An arm inside a silo is pinned together from tubes, two of which are this part. Couplings of 73 mm bore join them at 2,310 mm spacing, with a 5 mm gap from each tube's end to the joint's middle and a 16 mm cross pin 60 mm from it. When a single tube is used, a coupling with pins 120 mm apart must also fit centred 565 mm from one end. The two tubes form a strut 4.7 m long between hinged ends, loaded with 12 kN at worst. People handle them on the roof; 80 a year.

Buckling governs a slender strut. With a 72 mm diameter, which slides into the couplings with 1 mm to spare, a 5 mm wall gives I = 594,000 mm⁴. The buckling load is then π²EI/L² = 18 kN against 12 kN. A 3 mm wall would buckle at 12 kN, with nothing left.

6061-T6 keeps the tube at 6.5 kg, light enough for one person. The pins press its walls with 12,000 / (2 × 5 × 16) = 75 MPa.

Each tube is sawn to 2,300 mm, and a jig drills four 16.3 mm cross holes: 55 mm from each end, and 505 and 625 mm from one of them. The end holes are symmetrical, so in the full arm a tube fits either way round and in either place. The 0.3 mm of play in the holes takes up what the jig leaves.

The model, in build123d:

```python
"""Long boom tube."""

import math
from collections import namedtuple
from build123d import *

X, Y, Z = Vector(1, 0, 0), Vector(0, 1, 0), Vector(0, 0, 1)
UP = (Align.CENTER, Align.CENTER, Align.MIN)
G34, G38 = 26.441, 16.662  # ISO 228 G3/4 and G3/8
PITCH = {6: 1, 8: 1.25, 10: 1.5, 12: 1.75, 14: 1.5, 16: 2, 20: 2.5, 25: 1.5, 44: 1.5, 58: 1.5, 60: 2, G34: 1.814, G38: 1.337}
BOOM_PIN_D = 16
PIN_PLAY = 0.3  # takes up what a welding or drilling jig leaves
BOOM_D = 72
BOOM_WALL = 5
LONG_TUBE, SHORT_TUBE, TUBE_GAP, TUBE_HOLE, SEAT_FROM_END = 2300, 1480, 5, 55, 565
Drilled = namedtuple("Drilled", "at along d depth tap blind ream sink", defaults=(0, False, False, 0))
Cut = namedtuple("Cut", "section length start end holes", defaults=((0, 0), (0, 0), ()))


def at(origin, along=Z, across=None):
    """A place whose z lies along one way and whose x lies across it."""
    along = Vector(along).normalized()
    across = Vector(across) if across is not None else (Y if abs(along.X) > 0.9 else X)
    return Location(Plane(Vector(origin), x_dir=across - along * across.dot(along), z_dir=along))


def drilled(start, along, d, depth, ream=False):
    return Drilled(Vector(start), Vector(along), d, depth, ream=ream)


def drill(holes):
    """Cuts holes into the part that is being built. A blind thread is drilled three pitches deeper."""
    for h in holes:
        with Locations(at(h.at, h.along)):
            Cylinder((h.tap or h.d) / 2, h.depth, align=UP, mode=Mode.SUBTRACT)
            if h.sink:
                Cone(h.sink / 2, 0, h.sink / 2, align=UP, mode=Mode.SUBTRACT)
            if h.blind:
                full = h.depth + 3 * PITCH.get(h.tap, 0)
                Cylinder(h.d / 2, full, align=UP, mode=Mode.SUBTRACT)
                with Locations((0, 0, full)):
                    Cone(h.d / 2, 0, 0.3 * h.d, align=UP, mode=Mode.SUBTRACT)


def tube(d, wall):
    return {"type": "tube", "d": d, "wall": wall}


SIDES = (-1, 1)


def pin_holes(d, *places):
    return [drilled((0, -d / 2, z), Y, BOOM_PIN_D + PIN_PLAY, d) for z in places]


PIN_FROM_JOINT = TUBE_GAP + TUBE_HOLE
TUBE_HOLES = (TUBE_HOLE, *[SEAT_FROM_END + s * PIN_FROM_JOINT for s in SIDES])
LONG_BOOM_TUBE, SHORT_BOOM_TUBE = (Cut(tube(BOOM_D, BOOM_WALL), length, holes=pin_holes(BOOM_D, TUBE_HOLE, *[length - s for s in TUBE_HOLES])) for length in (LONG_TUBE, SHORT_TUBE))
cut = LONG_BOOM_TUBE

s, spare = cut.section, 200
with BuildPart() as piece:
    with BuildSketch(Plane.XY.offset(-spare)):
        if s["type"] == "round":
            Circle(s["d"] / 2)
        elif s["type"] == "tube":
            Circle(s["d"] / 2)
            Circle(s["d"] / 2 - s["wall"], mode=Mode.SUBTRACT)
        elif s["type"] == "box":
            RectangleRounded(s["w"], s["h"], s["r"])
            Rectangle(s["w"] - 2 * s["wall"], s["h"] - 2 * s["wall"], mode=Mode.SUBTRACT)
        else:
            Rectangle(s["w"], s["h"])
    extrude(amount=cut.length + 2 * spare)
    for z, angles, keep in ((0, cut.start, Keep.TOP), (cut.length, cut.end, Keep.BOTTOM)):
        split(bisect_by=Plane((0, 0, z), z_dir=(*(-math.tan(math.radians(a)) for a in angles), 1)), keep=keep)
    drill(cut.holes)

result = piece.part
```
